A small gearbox needs its worm wheel; two go in each robot, so 120,000 a year.

The worm is brass, single start, right hand, module 0.5, 6 mm pitch diameter, lead angle 4.8 degrees. Its axis lies 14.25 mm from the wheel's, and the ratio is 45 to 1. The wheel drives a steel shaft of 4.96 mm with a flat 2.1 mm from its axis and 9.7 mm long. Measured along the shaft from the worm's axis, the flat runs from −3.4 to +6.3 mm. The faces of the shaft's two bushes stand at −3.5 and +6.5 mm, and the wheel must keep the shaft in place between them.

Torque at the wheel is 0.085 N m running and 0.23 N m at peak, at about 156 rpm. The box is closed and greased. The wheel must not slip or rattle on its shaft.

Acetal runs well on greased brass and is cheap to mould. With 45 teeth of module 0.5 the pitch diameter is 22.5 mm, which with the 6 mm worm gives the centre distance.

At peak the teeth carry 0.23 / 0.01125 = 20 N. On a face 4 mm wide that bends one tooth with about 20 / (4 x 0.5 x 0.4) = 25 MPa, which acetal bears.

The teeth lean by 4.8 degrees to match the worm, so a straight-pull mould can't release them. I mould a plain blank and hob the teeth on its bore, which also makes them run true to the shaft.

The hub is 9.7 mm long, the full length of the flat, and 8.6 mm across. It fills the space between the bushes but for 0.3 mm, and so keeps the shaft in place. The bore is 0.06 mm under the shaft's size, for a press fit. Between hub and rim the web is thinned to 2 mm.

The part in CadQuery (millimetres):

```python
"""Worm wheel. Right-hand helical teeth at the worm's lead angle, 4.8 degrees, hobbed in a moulded blank. The worm's thread is thinned by 0.07."""

from math import acos, cos, degrees, pi, radians, sin, sqrt, tan
import cadquery as cq

DRAFT = 1
WORM_M = 0.5
WORM_D = 6
WHEEL_TEETH = 45
WHEEL_X = 64.5
WHEEL_W = 4
WHEEL_BACKLASH = 0.01
SHAFT_X = 55.6
JOURNAL_L = 5.5
SHAFT_D = 4.96
FLAT, FLAT_L = 2.1, 9.7


def polar(radius, angle):
    return radius * cos(radians(angle)), radius * sin(radians(angle))


def gear(module, teeth, tip, root, shift=0, backlash=0):
    """Involute teeth of 20 degrees; the first points along +x."""
    pitch = module * teeth / 2
    base = pitch * cos(radians(20))
    involute = lambda r: degrees(tan(acos(base / r)) - acos(base / r)) if r > base else 0
    half = lambda r: degrees((module * (pi / 2 + 2 * shift * tan(radians(20))) - backlash) / (2 * pitch)) + involute(pitch) - involute(r)
    middle = (tip + root) / 2
    outline = cq.Workplane("XY").moveTo(*polar(root, -half(root)))
    for k in range(teeth):
        a = 360 * k / teeth
        if k:
            outline = outline.lineTo(*polar(root, a - half(root)))
        outline = (
            outline.threePointArc(polar(middle, a - half(middle)), polar(tip, a - half(tip)))
            .lineTo(*polar(tip, a + half(tip)))
            .threePointArc(polar(middle, a + half(middle)), polar(root, a + half(root)))
        )
    return outline.close().val()


pitch, start = WORM_M * WHEEL_TEETH / 2, SHAFT_X + JOURNAL_L - WHEEL_X
teeth, twist = gear(WORM_M, WHEEL_TEETH, pitch + WORM_M, pitch - 1.25 * WORM_M, backlash=WHEEL_BACKLASH), degrees(WORM_M / WORM_D / pitch)

sections = [teeth.moved(cq.Location((0, 0, z), (0, 0, 1), twist * z)) for z in (-WHEEL_W / 2, WHEEL_W / 2)]
wheel = cq.Workplane(obj=cq.Solid.makeLoft(sections, True))

recess = cq.Workplane("XY", origin=(0, 0, 1)).circle(pitch - 2.3).extrude(WHEEL_W / 2 - 1)
wheel = wheel.cut(recess).cut(recess.mirror("XY"))

# "YX" faces down, so each half of the hub narrows away from z = 0
wheel = wheel.union(cq.Workplane("XY").circle(8.6 / 2).extrude(start + FLAT_L, taper=DRAFT))
wheel = wheel.union(cq.Workplane("YX").circle(8.6 / 2).extrude(-start, taper=DRAFT))

bore = (SHAFT_D - 0.06) / 2
flat_y = sqrt(bore**2 - FLAT**2)
shaft = (
    cq.Workplane("XY", origin=(0, 0, start))
    .moveTo(FLAT, flat_y)
    .threePointArc((-bore, 0), (FLAT, -flat_y))
    .close()
    .extrude(FLAT_L)
)

result = wheel.cut(shaft)
```
